When a delivery robot has lost power, staff open its two drawers with keyed cable pulls, which need a mount beside the electronics. The pulls have M16 × 1 barrels, 20 mm flanges and nuts 19 mm across flats; they face the rear, one above the other, 35 and 62 mm above a steel plate. That plate offers two M4 threads in line, 13 and 29 mm forward of the face that the flanges sit on; the electronics rack begins 18 mm to one side of this line, and a post stands 43 mm forward of the face. The cable's tension is taken up in its own sheath, so the mount feels only the hand, up to 30 N on the upper pull, in a dry space behind a cover. Yearly need: 300.

Two barrels facing the rear and two screws from above make a plain angle, laser-cut and bent once from 2 mm galvanised steel.

The upright has two 16.3 mm holes. At 27 mm pitch the nuts, 22 mm over their corners, keep 5 mm between them for a spanner. A width of 26 mm covers the nuts and leaves 5 mm to the rack.

The upright is weakest beside the lower hole, where 9.7 mm of width is left. A 30 N push on the upper pull acts 27 mm above it and gives about 125 MPa, not counting the help of the clamped nut. In 1.5 mm sheet it would be about 220 MPa, more than I would trust this steel with.

The foot runs forward 36 mm under the pulls, short of the post. Its two 4.5 mm holes lie in line with the push, so the screws resist tipping as a pair.

The model, in CadQuery:

```python
"""Release bracket. The origin is the foot of its outer face, which looks toward -y."""

import cadquery as cq

CLEAR = {3: 3.4, 4: 4.5, 5: 5.5, 6: 6.6, 8: 9, 10: 11}  # ISO 273 medium
RELEASE_ZS = (35, 62)
RELEASE_THREAD = 16
RELEASE_W, RELEASE_T, RELEASE_SCREW_YS = 26, 2, (13, 29)


def pierce(plane, points, d, deep):
    """Holes through a wall, from a plane on its face."""
    return cq.Workplane(plane).pushPoints(points).circle(d / 2).extrude(deep, both=True)


t = RELEASE_T
length = RELEASE_SCREW_YS[-1] + 7
height = RELEASE_ZS[-1] + RELEASE_W / 2

angle = (
    cq.Workplane("YZ")
    .polyline([(0, 0), (length, 0), (length, t), (t, t), (t, height), (0, height)])
    .close()
    .extrude(RELEASE_W / 2, both=True)
)
# bent at an inside radius of one thickness
angle = angle.edges("|X").edges(cq.selectors.NearestToPointSelector((0, 0, 0))).fillet(2 * t)
angle = angle.edges("|X").edges(cq.selectors.NearestToPointSelector((0, t, t))).fillet(t)

angle = angle.cut(pierce("XY", [(0, y) for y in RELEASE_SCREW_YS], CLEAR[4], 2 * t))
angle = angle.cut(pierce("XZ", [(0, z) for z in RELEASE_ZS], RELEASE_THREAD + 0.3, 2 * t))

result = angle
```
